The saddle joins four guide blocks, a ball nut's bracket and a robot mount in a cleanroom track. Datum: block tops z 0, centre x 0, y 0; mm.

- Blocks 44 wide, 77.5 long, at (±65, ±60); each has M5 threads, 6.5 deep, on 32 by 36.
- Nut bracket: 64 wide, top at z 19, M6 threads on 50 by 24.
- Bearing housings, 44 wide and up to z 17, pass underneath at both ends of travel. In a crash at the motor end, so does the edge of the screw's coupling, 39 across and up to z 15.5.
- Fixed 16 mm pipes run along at x ±56, z 31. A cover lies above at z 41 between x ±67; its lips, out to ±74, hang to z 26.5.
- Side wall at x 110; on the left a cover reaches in to x −90 at z 4.
- Two risers stand on z 24: M5 screws (±101, ±21.5/±64.5), 6 mm dowels (±85, ±22).
- Sensor vane: hangs from z 7, M3 screws (104, ±40).
- Load: 48 kg above, stopped at 45 m/s² in a crash.
- Yearly need: 150.

Everything that moves is squared from this piece, so it is one milled block of 6061, 216 by 200 mm. Block seats, shoulder and bracket seat are finished in one set-up.

A tunnel 68 wide and 19 high clears the housings by 2 mm. To keep 16 mm of metal over it, the middle rises in a hump 86 wide, up to z 35, which still passes 6 mm under the cover. Beside the hump the top drops to z 21, 2 mm below the pipes. The wings' undersides are raised to z 7 and clear the left cover by 3 mm.

Keels 3 mm deep run beside the tunnel. The left one locates its blocks; the right one stands 0.5 mm off, so the two rails don't fight.

Counterbores leave 15 mm under every block screw's head, so one M5 × 20 suits all sixteen and enters 5 mm of the 6.5 mm threads. The anodised surface suits the cleanroom.

CAD program (CadQuery, mm):

```python
"""Saddle. Its tunnel passes over the bearing housings and the coupling."""

import cadquery as cq

SIDES = (-1, 1)
PITCH = {2.5: 0.45, 3: 0.5, 4: 0.7, 5: 0.8, 6: 1, 8: 1.25}
CLEARANCE = {2.5: 2.9, 3: 3.4, 4: 4.5, 5: 5.5, 6: 6.6, 8: 9, 10: 11}
COUNTERBORE = {4: 8, 5: 9.5, 6: 11, 8: 14}
RUN_OUT = 3  # pitches of drilled hole beyond a blind thread
LEAD_IN = 0.5
DOWEL_D = 6
DOWEL_HOLE = 8.5


def row(count, pitch):
    return [(k - (count - 1) / 2) * pitch for k in range(count)]


def grid(us, vs):
    return [(u, v) for u in us for v in vs]


FREE_SIDE = 0.5  # only the left rail and its blocks touch their shoulders
RAIL_SPAN = 130
BLOCK_W = 44
BLOCK_SPAN = 120
BLOCK_PATTERN = grid(row(2, 32), row(2, 36))
BLOCKS = grid(row(2, RAIL_SPAN), row(2, BLOCK_SPAN))
SADDLE_W, SADDLE_L, SADDLE_T = 216, 200, 24
HUMP_W, HUMP_H, TUNNEL_W, TUNNEL_H, WING_LIFT, KEEL = 86, 35, 68, 19, 7, 3
RELIEF_X, RELIEF_Z = 67, SADDLE_T - 3  # under the suction pipes
BLOCK_IN, BLOCK_OUT = (RAIL_SPAN - BLOCK_W) / 2, (RAIL_SPAN + BLOCK_W) / 2
RISER_X = 85
RISER_PATTERN = grid([16], row(4, 43))
RISER_DOWEL_Y = row(2, 44)
VANE_PATTERN = grid([104], row(2, 80))
VANE_SCREW_D, VANE_SCREW_DEPTH = 3, 8
BRACKET_PATTERN = grid(row(2, 50), row(2, 24))
BLOCK_SCREWS, BLOCK_GRIP = [(x + dx, y + dy) for x, y in BLOCKS for dx, dy in BLOCK_PATTERN], 15


def both_sides(half, free=0):
    """A section from its right half, which is a function of the room left at the reference shoulder."""
    return half(free) + [(-x, z) for x, z in reversed(half(0))]


SADDLE_SECTION = both_sides(lambda free: [(TUNNEL_W / 2, TUNNEL_H), (TUNNEL_W / 2, -KEEL), (BLOCK_IN - free, -KEEL), (BLOCK_IN - free, 0),
                                          (BLOCK_OUT, 0), (BLOCK_OUT, WING_LIFT), (SADDLE_W / 2, WING_LIFT), (SADDLE_W / 2, SADDLE_T),
                                          (RELIEF_X, SADDLE_T), (RELIEF_X, RELIEF_Z), (HUMP_W / 2, RELIEF_Z), (HUMP_W / 2, HUMP_H)], FREE_SIDE)


def fitted_hole(d, depth):
    """The room that a blind reamed hole takes, with its lead-in; it ends in the drill's point."""
    r, drill, deep = d / 2, d - 0.15, depth + 1
    return (
        cq.Workplane("XZ")
        .polyline([(0, 0), (r + LEAD_IN, 0), (r, -LEAD_IN), (r, -depth),
                   (drill / 2, -depth), (drill / 2, -deep), (0, -deep - 0.3 * drill)])
        .close()
        .revolve(360, (0, 0, 0), (0, 1, 0))
        .val()
    )


relief = cq.Workplane("XY", origin=(0, 0, RELIEF_Z))
top = cq.Workplane("XY", origin=(0, 0, SADDLE_T))
hump = cq.Workplane("XY", origin=(0, 0, HUMP_H))
wing = cq.Workplane(cq.Plane(origin=(0, 0, WING_LIFT), xDir=(1, 0, 0), normal=(0, 0, -1)))

part = cq.Workplane("XZ").polyline(SADDLE_SECTION).close().extrude(SADDLE_L / 2, both=True)

# inner block screws
part = (
    part.copyWorkplane(relief)
    .pushPoints([p for p in BLOCK_SCREWS if abs(p[0]) < RELIEF_X])
    .cboreHole(CLEARANCE[5], COUNTERBORE[5], RELIEF_Z - BLOCK_GRIP, RELIEF_Z)
)

# outer block screws
part = (
    part.copyWorkplane(top)
    .pushPoints([p for p in BLOCK_SCREWS if abs(p[0]) > RELIEF_X])
    .cboreHole(CLEARANCE[5], COUNTERBORE[5], SADDLE_T - BLOCK_GRIP, SADDLE_T)
)

# nut bracket screws
part = (
    part.copyWorkplane(hump)
    .pushPoints(BRACKET_PATTERN)
    .cboreHole(CLEARANCE[6], COUNTERBORE[6], 6.5, HUMP_H - TUNNEL_H)
)

# riser screws
part = (
    part.copyWorkplane(top)
    .pushPoints([(side * (RISER_X + x), y) for side in SIDES for x, y in RISER_PATTERN])
    .hole(5, SADDLE_T - WING_LIFT)
)

# riser dowels
dowel_room = fitted_hole(DOWEL_D, DOWEL_HOLE)
part = part.cut(
    top.pushPoints(grid(row(2, 2 * RISER_X), RISER_DOWEL_Y))
    .eachpoint(lambda loc: dowel_room.moved(loc), useLocalCoordinates=True)
)

# vane screws, from below: the thread, then the hole drilled ahead of the tap
part = (
    part.copyWorkplane(wing)
    .pushPoints(VANE_PATTERN)
    .hole(VANE_SCREW_D, VANE_SCREW_DEPTH)
    .copyWorkplane(wing)
    .pushPoints(VANE_PATTERN)
    .hole(VANE_SCREW_D - PITCH[VANE_SCREW_D], VANE_SCREW_DEPTH + RUN_OUT * PITCH[VANE_SCREW_D])
)

result = part
```
